Datum: motor axis, at the arm's underside; x outward, z up, mm.
- Carries one rotor of a folding drone and its foot; three 0.9 wires run from motor to hinge.
- Motor: base 16.2 across at z 10.5, four M2 screws from below on a 9 circle; it needs cooling air from below.
- Hinge: axis at (−86.8, 5); seats at z 3.4 and 10.4, each with a 6.2 stub 1.7 long; wires leave through the upper one. Within 15 of the axis the hull leaves z 3.3 to 10.6.
- Fold: 117° anticlockwise, seen from above. A sprung pawl with a 3 wide round nose, centred 5.9 from the axis at 210° from x, must hold both ends.
- Open stop: a wall at x −87.6, y −1.5 to −6.5.
- Folded stop: the hull's wall meets the arm's side at y 4.9, near x −77.
- Foot: cap below, screws at (0, ±6.4); its tenon rises to z 6.8 at x 3.7 to 8.6.
- Cover strip: z 5 to 6.2, screws at x −17 and −62.
- Loads: 1.13 N lift; knocks of 10 N up at x 7 and 10 N sideways at the motor.
- 100,000 a year.

An open channel lets the wires be laid in from below and the piece be moulded without slides; the cover strip then closes it into a box. I choose ABS, which can be cemented to the cover.

The beam is 9.8 mm wide with 1.3 mm walls. Near the hinge only 6.8 mm of height is left, so the side walls thicken to 2.1 mm. There the upward knock gives 10 N × 88 mm over 2 × 2.1 × 6.8²/6 = 32 mm³, about 27 MPa before the roof helps.

The ring stands 5 mm off the centreline. The square heel thus reaches 9.9 mm beside the axis and meets its stop at about 8 mm, which about halves the force that a ring on the centreline would bring.

Two notches of 112° in the ring take the pawl, each 1.5° past its stop, so the arm is pressed home. The motor's cup has six openings in its floor for air, and two ribs bear on the foot's tenon.

The part in build123d (millimetres):

```python
"""Right rear arm."""

import functools
import math
from build123d import *

WALL = 1.2
THIN = 1.0
DRAFT = 1.0
DEEP_DRAFT = 0.6
ARM_W, ARM_WALL, ARM_ROOF = 9.8, 1.3, [(-6, 11.15), (2.3, 12.7), (6, 10.3)]
ROOT_Z, ROOT_TOP, RING_D, RING_BORE = 3.5, 10.3, 10.2, 6.4
STEP_X, RAMP_X, RAMP_RUN, SLANT = -69.5, -68.7, 3.6, 32
NOTCH = (-46.2, -25.1, 5, 2)  # x, x, height, corner
REAR_PIVOT = (-86.8, 5)
REAR_FOLD = 117
CUP_D, CUP_H, CUP_RIM, CUP_CHAMFER, MOTOR_SEAT, SEAT_D = 20.6, 12.8, 13.6, 0.6, 10.5, 18
CUP_FLOOR, TENON_H = 1.9, 6.8  # each leg runs on into its cup as a tenon
CUP_WINDOWS, CUP_VENTS = [(-7.9, -4.9), (4.9, 7.1)], (7.8, 1.9, 3.6)  # air through the floor: x, x; radius, width, length
WIRE_GATE = 3.4
RING_MIDDLE = (ROOT_Z + ROOT_TOP) / 2
ROOT_WALL = 2.1
ROOT_THICKENS = (-66, -71)
ARM_RIBS = (-28, -36, -44, -52)
HEEL = 0.8
NOTCH_ANGLE = 112  # the pawl leaves a notch at 0.06 N m greased, as it is built, and at 0.13 N m dry
NOTCH_APEX, NOTCH_LEAD = 3.97, 1.5  # each notch lies so many degrees past its stop, so that the pawl presses the arm against it
REAR_PAWL = 210
REAR_GATE = -42
COVER_SCREWS, COVER_END, CAP_SCREWS, CAP_SEAT = [(-17, 0), (-62, 0)], -79, [(0, 6.4), (0, -6.4)], 1.3
COVER_LEDGE, CEMENT = 0.3, 0.05  # cemented on a ledge in each wall, the cover makes the arm a closed box against twist
SMALL_PILOT = 1.1
SMALL_BOSS = 3.2
MOTOR_SCREWS = [(x * 3.18, y * 3.18) for x in (1, -1) for y in (1, -1)]  # M2 on a circle of 9, the usual mount of 11 to 15 mm motors


def tan(degrees):
    return math.tan(math.radians(degrees))


def polar(r, degrees, about=(0, 0)):
    return about[0] + r * math.cos(math.radians(degrees)), about[1] + r * math.sin(math.radians(degrees))


def rect(x0, x1, y0, y1, r=0):
    return [(x0, y0, r), (x1, y0, r), (x1, y1, r), (x0, y1, r)]


def corners(points):
    """Each corner of a closed outline: its place, the ways to its neighbours, its mitre inward, and whether it is convex."""
    at = [Vector(p[0], p[1]) for p in points]
    turn = math.copysign(1, sum(a.cross(b).Z for a, b in zip(at, at[1:] + at[:1])))
    for before, here, after in zip(at[-1:] + at[:-1], at, at[1:] + at[:1]):
        a, b = (before - here).normalized(), (after - here).normalized()
        m, n = Vector(a.Y, -a.X) * turn, Vector(-b.Y, b.X) * turn
        yield here, a, b, (m + n) / (1 + m.dot(n)), b.cross(a).Z * turn > 0


def inset(points, by):
    """The outline moved inward; its corner radii follow."""
    radii = [p[2] if len(p) > 2 else 0 for p in points]
    return [(*tuple(here + mitre * by)[:2], r and max(r - by * (1 if convex else -1), 0.2)) for (here, _, _, mitre, convex), r in zip(corners(points), radii)]


def outline(points, level, plane=Plane.XY):
    """A closed wire of lines and corner arcs through (x, y, radius)."""
    spot, marks = lambda v: plane.from_local_coords((v.X, v.Y, level)), []
    for (here, a, b, _, _), p in zip(corners(points), points):
        r, half = p[2] if len(p) > 2 else 0, math.acos(a.dot(b)) / 2
        marks.append([here + a * (r / math.tan(half)), here + (a + b).normalized() * (r / math.sin(half) - r),
                      here + b * (r / math.tan(half))] if r else [here])
    edges = []
    for this, following in zip(marks, marks[1:] + marks[:1]):
        edges += [Edge.make_three_point_arc(*map(spot, this))] if len(this) == 3 else []
        edges.append(Edge.make_line(spot(this[-1]), spot(following[0])))
    return Wire(edges)


def stack(layers, plane=Plane.XY):
    """A solid ruled through (outline, level) layers."""
    return Solid.make_loft([outline(points, level, plane) for points, level in layers], ruled=True)


def prism(points, start, end, draft=DRAFT, plane=Plane.XY):
    """The outline at start, drawn to end; it narrows on the way by the draft."""
    return stack([(inset(points, 0), start), (inset(points, abs(end - start) * tan(draft)), end)], plane)


def post(at, d, start, end, draft=DEEP_DRAFT, plane=Plane.XY):
    """A round boss or core pin, d across at start, narrowing toward end."""
    base = Plane(plane.from_local_coords((at[0], at[1], start)), x_dir=plane.x_dir, z_dir=plane.z_dir * math.copysign(1, end - start))
    length = abs(end - start)
    return Solid.make_cone(d / 2, d / 2 - length * tan(draft), length, base) if draft else Solid.make_cylinder(d / 2, length, base)


def pilot(at, d, start, end, plane=Plane.XY):
    """The hole for a thread-forming screw, with a lead-in at start."""
    way = math.copysign(1, end - start)
    return post(at, d + 0.05, start, end, 0.55, plane) + post(at, d + 0.7, start - 0.05 * way, start + 0.6 * way, 35, plane)


def slot(x, y, length, width):
    """The outline of a vent along y."""
    return rect(x - width / 2, x + width / 2, y - length / 2, y + length / 2, width * 0.4)


def turned(profile):
    """A solid of revolution about z through (r, z)."""
    return Solid.revolve(Face(Wire.make_polygon([(r, 0, z) for r, z in profile])), 360, Axis.Z)


FRONT_VIEW = Plane((0, 0, 0), x_dir=(1, 0, 0), z_dir=(0, -1, 0))  # outlines in x, z; levels are -y
SIDE_VIEW = Plane.YZ  # outlines in y, z; levels are x


def arm_plan(pivot):
    """An arm from its cup to its ring; a rear arm's ring stands off to one side, and its square heel meets the open stop."""
    x, y, half = *pivot, ARM_W / 2
    if not y:
        return [(-4, -half), (-4, half), (x, half), (x, -half)]
    return [(-4, -half), (-4, half), (x + 2, half), (x - HEEL, y - 1), (x - HEEL, -half, 0.8)]


def slanted(x):
    """Outlines across the slanted step at an arm's root."""
    return Plane((x, 0, 0), x_dir=(*polar(1, -SLANT), 0), z_dir=(*polar(1, -SLANT - 90), 0))


def arm_above(wall=0.0):
    """What lies above an arm: its ridged roof, and the step down to the root."""
    roof = [*ARM_ROOF, (6, 20), (-6, 20)]
    step = [(-40, ROOT_TOP), (0, ROOT_TOP), (6, ROOT_TOP + 5), (6, 20), (-40, 20)]
    return [prism(inset(roof, -wall), -100, 0, 0, SIDE_VIEW), prism(inset(step, -wall), -30, 30, 0, slanted(STEP_X))]


def arm_below():
    """What lies below an arm: the ramp up to the root, and the notch in its side walls."""
    x0, x1, high, r = NOTCH
    ramp = [(-40, -3), (RAMP_RUN * (1 + 3 / ROOT_Z), -3), (0, ROOT_Z), (-40, ROOT_Z)]
    notch = [(x0 - 0.15, -3, 0), (x1 + 0.15, -3, 0), (x1 - 0.25, high, r), (x0 + 0.25, high, r)]
    return [prism(ramp, -30, 30, 0, slanted(RAMP_X)), prism(notch, -15, 15, 0, FRONT_VIEW)]


def cup_body():
    r = CUP_D / 2
    return turned([(0, 0), (r, 0), (r - CUP_H * tan(DEEP_DRAFT), CUP_H), (r - CUP_H * tan(DEEP_DRAFT) - CUP_CHAMFER, CUP_RIM), (0, CUP_RIM)])


def arm_body(pivot):
    with BuildPart() as body:
        add(prism(arm_plan(pivot), 0, 14, DEEP_DRAFT))
        add(arm_above() + arm_below(), mode=Mode.SUBTRACT)
        add([cup_body(), post(pivot, RING_D, ROOT_Z, ROOT_TOP)])
    return body.part


def channel(pivot, wall=ARM_WALL):
    """The room in an arm, from the cup to the ring's bore."""
    way = REAR_GATE if pivot[1] else 0
    gate = [polar(r, way + math.degrees(math.atan2(s * WIRE_GATE / 2, d)), pivot) for d, s in ((0.5, -1), (7, -1), (7, 1), (0.5, 1))
            for r in [math.hypot(d, WIRE_GATE / 2)]]
    with BuildPart() as room:
        add(prism(inset(arm_plan(pivot), wall), 0, 14, DEEP_DRAFT))
        add([*arm_above(wall), post(pivot, RING_D - 1.4, -1, 15, -DEEP_DRAFT), post((0, 0), CUP_D - 0.4, MOTOR_SEAT - CUP_FLOOR, 15, 0)], mode=Mode.SUBTRACT)
        start, full = ROOT_THICKENS
        inner, thick = ARM_W / 2 - wall, ARM_W / 2 - wall * ROOT_WALL / ARM_WALL
        add([prism([(start, s * inner), (full, s * thick), (pivot[0], s * thick), (pivot[0], s * 6), (start, s * 6)], -1, 14, -DEEP_DRAFT) for s in (1, -1)],
            mode=Mode.SUBTRACT)
        add([prism(gate, 0, ROOT_TOP - wall - 0.2), post((0, 0), CUP_D - 2 * wall - 0.2, 0, MOTOR_SEAT - CUP_FLOOR + ARM_WALL - wall)])
    return room.part


def ring_notches(pivot, pawl, fold):
    """Two notches with round bottoms."""
    half = 1.6 * tan(NOTCH_ANGLE / 2)
    vee = prism([(NOTCH_APEX, 0, 1.3), (NOTCH_APEX + 1.6, -half), (NOTCH_APEX + 1.6, half)], ROOT_Z, ROOT_TOP, -DEEP_DRAFT)
    return [vee.moved(Pos(*pivot) * Rot(0, 0, a)) for a in (pawl + NOTCH_LEAD, pawl - fold - NOTCH_LEAD)]


def cover_plan(grown=0.0):
    """An arm's cover, seen from below: it reaches into a rebate in each wall."""
    half, slim = (ARM_W / 2 - wall + COVER_LEDGE - 2 * CEMENT for wall in (ARM_WALL, ROOT_WALL))
    edge = [(ARM_WALL + 0.05 - CUP_D / 2, half, 0.5), (ROOT_THICKENS[0], half, 0), (ROOT_THICKENS[1], slim, 0), (COVER_END, slim, 0.5)]
    return inset([*edge, *((x, -y, r) for x, y, r in reversed(edge))], -grown)


def cup_air_ways():
    """Let air up through the floor of a cup, the motor's base and its windings; the inner window passes the wires too."""
    r, wide, long = CUP_VENTS
    ways = [prism(rect(x0, x1, -1.9, 1.9, 0.6), MOTOR_SEAT - 2.5, MOTOR_SEAT + 0.5, 0) for x0, x1 in CUP_WINDOWS]
    return ways + [prism(slot(r, 0, long, wide), MOTOR_SEAT - 2.5, MOTOR_SEAT + 0.5, 0).rotate(Axis.Z, a) for a in range(45, 360, 90)]


@functools.cache
def arm(pivot, pawl, fold):
    """An arm: a channel that is open below, with the motor cup at one end and the hinge ring at the other."""
    with BuildPart() as body:
        add(arm_body(pivot))
        add([channel(pivot), post((0, 0), SEAT_D, MOTOR_SEAT, CUP_RIM + 1, -DRAFT)], mode=Mode.SUBTRACT)
        add([*ring_notches(pivot, pawl, fold), prism(cover_plan(CEMENT), NOTCH[2] + WALL, -1, -DEEP_DRAFT)], mode=Mode.SUBTRACT)
        add([prism(rect(7.4, 9.3, y - 0.55, y + 0.55), TENON_H + 0.05, MOTOR_SEAT - 1, -DEEP_DRAFT) for y in (-1.5, 1.5)])  # the tenon bears on these
        seat, strip = CAP_SEAT + THIN, NOTCH[2] + WALL
        add([post(at, SMALL_BOSS, strip, 11.5, -DEEP_DRAFT) for at in COVER_SCREWS] + [post(at, SMALL_BOSS, seat, MOTOR_SEAT - 1, -DEEP_DRAFT)
                                                                                       for at in CAP_SCREWS])
        add([prism(rect(-0.55, 0.55, *sorted((y, y * 1.48))), seat, MOTOR_SEAT - 1, -DEEP_DRAFT) for _, y in CAP_SCREWS])
        add([prism(rect(x - 0.5, x + 0.5, -ARM_W / 2 + 0.6, ARM_W / 2 - 0.6), 9.2, 13, -DRAFT) - arm_above(ARM_WALL / 2)[0] for x in ARM_RIBS])
        add([pilot(at, SMALL_PILOT, strip, strip + 4.6) for at in COVER_SCREWS] + [pilot(at, SMALL_PILOT, seat, seat + 6) for at in CAP_SCREWS],
            mode=Mode.SUBTRACT)
        add([post(at, 2.25, MOTOR_SEAT - 2.5, MOTOR_SEAT + 1, 0) for at in MOTOR_SCREWS] + [post((0, 0), 3.8, MOTOR_SEAT - 2.5, MOTOR_SEAT + 1, 0)],
            mode=Mode.SUBTRACT)
        add([*cup_air_ways(), ring_bore(pivot)], mode=Mode.SUBTRACT)
    return body.part


def ring_bore(pivot):
    r = RING_BORE / 2
    return turned([(0, ROOT_Z - 1), (r + 0.3, ROOT_Z - 1), (r + 0.3, ROOT_Z), (r, ROOT_Z + 0.3), (r - 0.03, RING_MIDDLE), (r, ROOT_TOP - 0.3),
                   (r + 0.3, ROOT_TOP), (0, ROOT_TOP)]).moved(Pos(*pivot))


result = arm(REAR_PIVOT, REAR_PAWL, REAR_FOLD)
```
